This part holds one motor of a quadcopter out from the body. Take the root, on the frame's centre line, as zero and measure along the arm, which leaves that line at 55°.

- Root: clamped between two flat plates by M3 bolts at 7 and 25 mm. The opposite arm's root meets it at the centre line.
- Side brace: two M3 bolts at 134 and 158 mm, 9 mm to one side.
- Motor: centre at 201.4 mm, four M3 screws from below on a 19 mm circle. The screw under its shaft must be reachable from below.

The motor pulls up with at most 30 N; motor and propeller weigh 142 g. Hover shakes the frame at 96 Hz, and sideways sway must stay above that. Left-hand and right-hand corners should share one part. The shop can't work carbon laminate. We need 2,400 a year for outdoor use.

Stiffness per gram matters, and laminate is out, so I take aluminium plate, 6 mm thick. Its alloys are all about equally stiff; 7075-T6 takes the hardest knock before it stays bent. At the outer root bolt the moment is 30 N x 176 mm = 5.3 N m. The section left beside the hole is 14.6 x 6 mm, which gives 60 MPa. The tip rises about 2.5 mm.

Sway is the harder demand. The arm is 14 mm wide just inboard of the brace and grows to 18 mm at the root, where bending is greatest. That doubles the sideways stiffness there, since 18³ / 14³ = 2.1. The frequency itself needs a tap test.

The root is mitred along the centre line with 0.15 mm to spare. A lug on one edge carries the brace bolts. Because the part is flat, with plain holes right through, turning it over gives the other hand.

The motor pad has four 3.4 mm holes round a 9 mm opening for the key. The arm is routed, with inside corners no tighter than the 3 mm cutter allows, and anodised.

The model, in CadQuery:

```python
"""Arm."""

import math
import cadquery as cq

MOTOR_Y = 165
ARM_ANGLE = 55
ARM_W = 14
ARM_T = 6
ROOT_W, ARM_TAPER = 18, (30, 122)  # from, to along the arm: aluminium damps less than laminate, so the arm widens toward its root to keep the sway off hover
ARM_COS, ARM_SIN = math.cos(math.radians(ARM_ANGLE)), math.sin(math.radians(ARM_ANGLE))
ARM_L = MOTOR_Y / ARM_SIN
ROOT_GAP = 0.15  # each arm's mitre, from the centre line
ROOT_BOLTS = (7, 25)  # along the arm
BRACE_BOLTS, BRACE_LUG = (134, 158), 9  # along the arm, and beside it
M3_CLEAR = 3.4
MOTOR_PCD = 19
QUADRANTS = [(-1, -1), (-1, 1), (1, 1), (1, -1)]


def four(x, y):
    return [(sx * x, sy * y) for sx, sy in QUADRANTS]


def rounded(corners):
    """A sketch through corners (x, y, radius)."""
    points = [c[:2] for c in corners]
    outline = cq.Sketch().polygon(points + points[:1])
    for x, y, r in corners:
        if r:
            outline.vertices(cq.selectors.NearestToPointSelector((x, y, 0))).fillet(r).reset()
    return outline


MOTOR_HOLES = four(MOTOR_PCD / math.sqrt(8), MOTOR_PCD / math.sqrt(8))

h, root, lug, (wide, slim) = ARM_W / 2, ROOT_W / 2, BRACE_LUG + 4.5, ARM_TAPER
mitre = lambda t: (ROOT_GAP - t * ARM_COS) / ARM_SIN
pad = [(ARM_L - 19, h, 8), (ARM_L - 9, 13, 5), (ARM_L, 11, 6), (ARM_L + 9, 12.5, 5), (ARM_L + 15, 8.5, 6)]
corners = [(mitre(-root), -root, 2), (wide, -root, 200), (slim, -h, 200), *[(s, -t, r) for s, t, r in pad], (ARM_L + 32, 0, 4), *reversed(pad),
           (BRACE_BOLTS[1] + 7, h, 3), (BRACE_BOLTS[1] + 3.5, lug, 4), (BRACE_BOLTS[0] - 3.5, lug, 4), (slim, h, 8), (wide, root, 200), (mitre(root), root, 2)]
bolts = [(s, 0) for s in ROOT_BOLTS] + [(s, BRACE_LUG) for s in BRACE_BOLTS] + [(ARM_L + x, y) for x, y in MOTOR_HOLES]

window = (
    cq.Workplane("XY")
    .placeSketch(rounded([(ARM_L + 13, -5.5, 1.7), (ARM_L + 25, 0, 1.7), (ARM_L + 13, 5.5, 1.7)]))
    .extrude(ARM_T)
)

result = (
    cq.Workplane("XY")
    .placeSketch(rounded(corners))
    .extrude(ARM_T)
    .pushPoints(bolts)
    .circle(M3_CLEAR / 2)
    .cutBlind(ARM_T)
    .pushPoints([(ARM_L, 0)])
    .circle(4.5)
    .cutBlind(ARM_T)
    .cut(window)
)
```
